Each corner of a driverless truck needs a housing for a stop button and two signal lamps. 48 are needed a year.

Datum: a point on the chassis corner's 45° face, 43 mm in from the chassis side; s points outward, t across, z up from the floor.
- It stands on a steel shelf with its top at z = 192, and 5.5 mm holes at s = 40 and 68, t = ±63, reached from below.
- The chassis sides, their covers and the jacks reach up to 49 mm from the datum, square to each side. The housing may reach 160 mm.
- The button comes on a plate 60 × 76 mm with screw holes 44 × 62 mm apart. Behind the plate it is 43 mm across corners and 44 mm deep. It must face up and outward.
- One lamp shows on each side, behind a 3 mm lens: a trapezium 74 and 42 mm long, 36 mm high.
- At two corners, a scanner under the shelf looks outward below z = 155.
- At the two front corners, a nose bar ends beside the housing, at z = 189 to 235. Its end is cut at 45°, from 79 mm inboard and 116 mm forward of the datum to 107 mm inboard and 88 mm forward.
- Indoors; people slap the button hard.

With 48 a year and bosses, rebates and sloped faces in one piece, a mould would not pay back. I print it in PA12 powder, with 5 mm walls, and paint it.

The side faces lie 141 mm from the datum and the diagonal face 148 mm. Beyond the lamps the sides turn back to the chassis at about 45°, which leaves 5 mm to the nose bar. The roof slopes down outward at 20°, so the button faces whoever walks up. A 44 mm window lets the wired button through, and four bosses with 2.3 mm pilot holes take its plate's screws. The slope alone is too narrow for the plate at its upper end: the plate's two upper corners would stand over 2 mm off the roof, where a hand can catch them. So the roof has a flat pad under the plate, 60 × 76 mm with 5 mm corner radii and flush with the slope, which fills these gaps.

Each lens lies in a rebate 3 mm deep with 0.3 mm play all round. The opening behind it is smaller by 2.5 mm on every side, which leaves a ledge for the adhesive.

Four 18 mm bosses stand on the shelf and reach into the roof, to take a slap down to the shelf. They hold threaded inserts for screws from below. The button's head lies 62 mm outward of the outer pair, so a slap also tips the hood and pulls on the inner pair's screws, 28 mm further in. At 500 N straight down that is 500 × 62 / 28 = 1,110 N, or 550 N each. Round an insert 6 mm across and 8 mm long it makes 3.7 MPa of shear, which PA12 bears. The lower edge is at z = 158 under the lamps and rises to 190 at the outer corner, clear of the scanner's view.

CAD program (CadQuery, mm):

```python
"""Hood."""

import math
import cadquery as cq

HOOD_FACE, HOOD_DIAGONAL, HOOD_WALL, HOOD_GAP = 141, 148, 5, 53
HOOD_BOTTOM, HOOD_BROW, HOOD_RIM, HOOD_TOP, HOOD_SLOPE = 158, 190, 222, 245, 20
HOOD_WING, HOOD_WING_Z = ((-46, 141), (-135, 53)), (236, 190)
HOOD_TOOTH = (-14, 44, 58)  # the lamp's housing: its lower edge from, to, and where it meets the brow
LENS, LENS_T = [(-26, 212), (-8, 176), (34, 176), (48, 212)], 3
LENS_PLAY, LENS_LEDGE = 0.3, 2.5  # all round the lens, and the ledge that it is bedded on in clear MS polymer
SHELF_Z = 186
SHELF_T = 6
HOOD_BOSSES, HOOD_BOSS_D, INSERT_D, INSERT_L = [(s, t) for s in (40, 68) for t in (63, -63)], 18, 6, 8
STOP_PILOT = 2.3
STOP_BOSS = (8, 13)
STOP_S = 116
STOP_PLATE = (60, 76, 2)
STOP_SCREW_PITCH = (44, 62)
STOP_WINDOW = 44
UP = (0, 0, 1)


def sin(angle):
    return math.sin(math.radians(angle))


def cos(angle):
    return math.cos(math.radians(angle))


def tan(angle):
    return math.tan(math.radians(angle))


STOP_SEAT = cq.Plane(
    origin=(STOP_S, 0, HOOD_RIM + (HOOD_DIAGONAL - STOP_S) * tan(HOOD_SLOPE)),
    xDir=(cos(HOOD_SLOPE), 0, -sin(HOOD_SLOPE)),
    normal=(sin(HOOD_SLOPE), 0, cos(HOOD_SLOPE)),
)
TURN = cq.Plane(origin=(0, 0, 0), xDir=(1, -1, 0), normal=UP)
LAMP_FACE = cq.Plane(origin=TURN.toWorldCoords((0, HOOD_FACE)), xDir=(1, -1, 0), normal=(-1, -1, 0))


def beyond(point, normal):
    """All that lies outside a plane."""
    return cq.Workplane(cq.Plane(origin=point, normal=normal)).rect(12 * HOOD_FACE, 12 * HOOD_FACE).extrude(4 * HOOD_FACE)


def hood_body(inset):
    """The half of the faceted hood at +t, in the corner's frame; with an inset, the room inside it."""
    (u0, v0), (u1, v1) = HOOD_WING
    wing = cq.Vector(v1 - v0, u0 - u1, 0).normalized()
    edge = TURN.toWorldCoords((u0, v0))
    faces = [
        (cq.Vector(HOOD_DIAGONAL, 0, 0), cq.Vector(1, 0, 0)),
        (edge, TURN.toWorldCoords((0, 1))),
        (edge, TURN.toWorldCoords(wing)),
    ]
    body = cq.Workplane("XY", origin=(0, 0, HOOD_BOTTOM - inset)).box(
        4 * HOOD_FACE, 2 * HOOD_FACE, HOOD_TOP - HOOD_BOTTOM, centered=(True, False, False)
    )
    for k, (point, normal) in enumerate(faces):
        body = body.cut(beyond(point - normal * inset, normal))
        if k < 2:
            slope = normal * sin(HOOD_SLOPE) + cq.Vector(UP) * cos(HOOD_SLOPE)
            body = body.cut(beyond(point + cq.Vector(0, 0, HOOD_RIM) - slope * inset, slope))
    chassis = (  # the chassis' corner
        cq.Workplane(TURN)
        .polyline([
            (-3 * HOOD_FACE, HOOD_GAP), (-24, HOOD_GAP), (-22, 28), (30, -24), (6, -24),
            (6, -3 * HOOD_FACE), (-3 * HOOD_FACE, -3 * HOOD_FACE),
        ])
        .close()
        .extrude(2 * HOOD_TOP)
    )
    return body.cut(chassis)


tooth_from, tooth_to, brow = HOOD_TOOTH
hood = hood_body(0).cut(hood_body(HOOD_WALL))

# the wing's and the brow's lower edges
for points in (
    [(HOOD_WING[1][0], HOOD_WING_Z[0]), (HOOD_WING[0][0] + 8, HOOD_WING_Z[1]), (tooth_from, HOOD_BOTTOM), (HOOD_WING[1][0], HOOD_BOTTOM)],
    [(tooth_to, HOOD_BOTTOM), (brow, HOOD_BROW), (2 * HOOD_FACE, HOOD_BROW), (2 * HOOD_FACE, HOOD_BOTTOM)],
):
    hood = hood.cut(cq.Workplane(LAMP_FACE).polyline(points).close().extrude(HOOD_FACE))

for wider, depth in ((LENS_PLAY, LENS_T), (-LENS_LEDGE, HOOD_WALL)):  # the lens's rebate, and the window behind it
    hood = hood.cut(cq.Workplane(LAMP_FACE).polyline(LENS).close().offset2D(wider, "intersection").extrude(depth))

for s, t in HOOD_BOSSES[::2]:  # each reaches into the roof at its lower side
    roof = min(HOOD_TOP, HOOD_RIM + (HOOD_FACE - (s + t) * sin(45) - HOOD_BOSS_D / 2) * tan(HOOD_SLOPE))
    seat = cq.Workplane("XY", origin=(s, t, SHELF_Z + SHELF_T))
    hood = hood.union(seat.circle(HOOD_BOSS_D / 2).extrude(roof - 1 - SHELF_Z - SHELF_T))
    hood = hood.cut(seat.circle(INSERT_D / 2).extrude(INSERT_L + 4))

hood = hood.union(hood.mirror("XZ"))

# the pad under the stop plate, which is wider than the slope's upper end; it ends within the roof's wall
pad = cq.Sketch().rect(STOP_PLATE[0], STOP_PLATE[1]).vertices().fillet(5)
hood = hood.union(cq.Workplane(STOP_SEAT).placeSketch(pad).extrude(1 - HOOD_WALL))
hood = hood.cut(cq.Workplane(STOP_SEAT).circle(STOP_WINDOW / 2).extrude(-2 * HOOD_WALL))

hood = hood.union(
    cq.Workplane(STOP_SEAT)
    .workplane(offset=-STOP_BOSS[1])
    .rarray(*STOP_SCREW_PITCH, 2, 2)
    .circle(STOP_BOSS[0] / 2)
    .extrude(STOP_BOSS[1] - HOOD_WALL / 2)
)
hood = hood.cut(
    cq.Workplane(STOP_SEAT)
    .rarray(*STOP_SCREW_PITCH, 2, 2)
    .circle(STOP_PILOT / 2)
    .extrude(-STOP_BOSS[1])
)

result = hood
```
